- Closes the round opening under a hexacopter's hub and carries the electronics. Comes off downward as one unit.
- Datum: the hub's vertical axis, x and y in mm.
- Bottom plate above: opening 166 in diameter; six M4 threads at radius 95, every 60° from the x axis; a 4 mm dowel at (−90, −11) points down.
- Under the bottom plate, beside the hatch: twelve hub screw heads, 7 in diameter and 4 high. They sit in pairs, 97.5 out along the lines at 30°, 90° and so on, and 24.5 to each side. Between each pair a 10 mm hole for an arm's screw must stay open.
- Power board above: six self-clinching M3 standoffs at radius 58, every 60° from the x axis, pressed into 4.2 mm holes in the hatch.
- Two cable lugs are bolted up to that board from below, all within 39 mm of the axis.
- Flight controller's posts: M4 at (±72, ±14), above.
- Battery tray's posts: M4 at (±38, ±66), below. A tether pulls them down with 2 kN in all.
- Outdoors, dry weather. Five a year.

The hatch is a flat plate with many holes, so I laser cut it from 3.04 mm 6061-T6.

A hexagon 182 mm across flats laps the 166 mm opening by 8 mm at its narrowest, and its corners reach out to the six screws. A round plate would need about the same reach all the way round, some 103 mm, and would run into the hub's screw heads, which begin 97 mm from the axis. The flats pass those heads with 3 mm to spare, and the arm screws' holes with 1.5 mm.

The tether's posts lie on the same radii as four of the screws and only 19 mm further in. Each 500 N share therefore crosses a short piece of plate.

The middle is open to a radius of 46 mm. That clears the cable lugs, which reach 39 mm, and leaves about 10 mm of metal up to the board's fixing holes.

The screw pattern alone would let the hatch go on in six positions. The 4.5 mm hole for the off-centre dowel leaves one. Screw holes are also 4.5 mm.

CAD program (FreeCAD, mm):

```python
"""Hatch. Power board and flight controller stand on it. A dowel lets it seat one way only; the bus is bolted on from below, through its middle"""

import FreeCAD as App
import Part
from FreeCAD import Vector
from math import cos, radians, sin

THICK = 3.04
CLEAR = {3: 3.4, 4: 4.5, 5: 5.5, 6: 6.6}
HATCH_R = 91
HATCH_SCREW_R = 95
ARMS = 6
AZIMUTHS = [-90 + 360 / ARMS * k for k in range(ARMS)]
PILOT_POSTS = [(x, y) for x in (-72, 72) for y in (-14, 14)]
TRAY_POSTS = [(x, y) for x in (-38, 38) for y in (-66, 66)]
BOARD_HOLE_R = 58
STANDOFF_D = 4.2


def polar(r, angle, side=0):
    a = radians(angle)
    return (r * cos(a) - side * sin(a), r * sin(a) + side * cos(a))


def pierce(shape, d, points):
    return shape.cut([Part.makeCylinder(d / 2, THICK + 2, Vector(x, y, -1)) for x, y in points])


BOARD_HOLES = [polar(BOARD_HOLE_R, a + 30) for a in AZIMUTHS]
HATCH_HOLES = [polar(HATCH_SCREW_R, a + 30) for a in AZIMUTHS]
HATCH_KEY = polar(90, 180, 11)

corner_r = HATCH_R / cos(radians(180 / ARMS))
corners = [Vector(*polar(corner_r, a + 30), 0) for a in AZIMUTHS]
plan = Part.Face(Part.makePolygon(corners + corners[:1]))
plate = plan.extrude(Vector(0, 0, THICK))
plate = plate.makeFillet(10, [e for e in plate.Edges if e.BoundBox.ZLength > THICK / 2])
plate = pierce(plate, 2 * 46, [(0, 0)])
plate = pierce(plate, CLEAR[4], HATCH_HOLES + PILOT_POSTS + TRAY_POSTS + [HATCH_KEY])
plate = pierce(plate, STANDOFF_D, BOARD_HOLES)

result = plate
Part.show(result)
```
